Four of these hold each end cap to the barrel of an air cylinder, and the customer's mounting bracket bolts to the same four points.

- The cap has a recess 11 mm across and 4.5 mm deep, then a 7.7 mm hole. The barrel's face lies 17.5 mm below the recess's floor.
- The barrel has M5 threads 18 mm deep, in aluminium.
- The bracket's M5 screws enter from outside on the same axis, up to 15 mm deep. The bracket lies flat on the cap, so nothing may stand proud.
- Air pressure pulls each screw with about 100 N, and thrust on the bracket can add as much again. Tightening loads come on top.
- It is tightened with a hexagon key before the bracket goes on.
- Indoor use; 24,000 a year.

An M5 thread inside an M5 screw is impossible, so the shank is stepped. Below the head it is 7.4 mm thick for 13 mm, which leaves 23 mm² round the inner thread against the 14 mm² of an M5 thread itself. A cone then brings it down to the M5 that enters the barrel.

At 24,000 a year it is cold-headed with its socket, thread-rolled, drilled and tapped. Boron steel 23MnB4 heads well and tempers to class 8.8; zinc plating follows.

The socket is 5.1 mm across flats, just wider than the thread, so a bracket screw passes through it freely. It takes the top 3.5 mm and leaves 11.5 mm of thread below. The head is 10 mm across and 4.3 mm high, and sits 0.2 mm below the cap's face. The length of 32 mm under the head puts 14.5 mm into the barrel, nearly three diameters, as suits aluminium.

CAD program (CadQuery, mm):

```python
"""Cap screw."""

import math
import cadquery as cq

M5 = (5, 0.8, 4.2)
DRILL_POINT = 118
HEAD_D, HEAD_HEIGHT, HEAD_EDGE, SOCKET_AF, SOCKET_DEPTH = 10, 4.3, 0.4, 5.1, 3.5
SCREW_BODY_D, SCREW_BODY_LENGTH, SCREW_CONE, SCREW_NECK, SCREW_LENGTH = 7.4, 13, 2.5, 0.9, 32
SCREW_BLANK_D = M5[0] - 0.65 * M5[1]
MOUNT_THREAD, MOUNT_DRILL = 15, 16.5  # depths


def tan(degrees):
    return math.tan(math.radians(degrees))


def cap_screw_outline(shank):
    """(radius, z) from the head's middle to the tip's, with z = 0 under the head."""
    cone = -SCREW_BODY_LENGTH - SCREW_CONE
    head = [(0, HEAD_HEIGHT), (HEAD_D / 2 - HEAD_EDGE, HEAD_HEIGHT), (HEAD_D / 2, HEAD_HEIGHT - HEAD_EDGE), (HEAD_D / 2, 0.2), (HEAD_D / 2 - 0.2, 0)]
    body = [(SCREW_BODY_D / 2 + 0.1, 0), (SCREW_BODY_D / 2, -0.1), (SCREW_BODY_D / 2, -SCREW_BODY_LENGTH), (SCREW_BLANK_D / 2, cone)]
    thread = [(SCREW_BLANK_D / 2, cone - SCREW_NECK), (shank / 2, cone - SCREW_NECK)] if shank > SCREW_BLANK_D else []
    return [*head, *body, *thread, (shank / 2, -SCREW_LENGTH + (shank - M5[2]) / 2 + 0.1), (M5[2] / 2 - 0.1, -SCREW_LENGTH), (0, -SCREW_LENGTH)]


socket = (
    cq.Workplane("XY", origin=(0, 0, HEAD_HEIGHT))
    .polygon(6, SOCKET_AF / math.cos(math.pi / 6))
    .extrude(-SOCKET_DEPTH)
)

mount = (
    cq.Workplane("XZ", origin=(0, 0, HEAD_HEIGHT))
    .polyline([
        (0, 0),
        (M5[0] / 2, 0),
        (M5[0] / 2, -MOUNT_THREAD),
        (M5[2] / 2, -MOUNT_THREAD),
        (M5[2] / 2, -MOUNT_DRILL),
        (0, -MOUNT_DRILL - M5[2] / 2 / tan(DRILL_POINT / 2)),
    ])
    .close()
    .revolve(360, (0, 0, 0), (0, 1, 0))
)

screw = (
    cq.Workplane("XZ")
    .polyline(cap_screw_outline(M5[0]))
    .close()
    .revolve(360, (0, 0, 0), (0, 1, 0))
    .cut(socket)
    .cut(mount)
)

result = screw
```
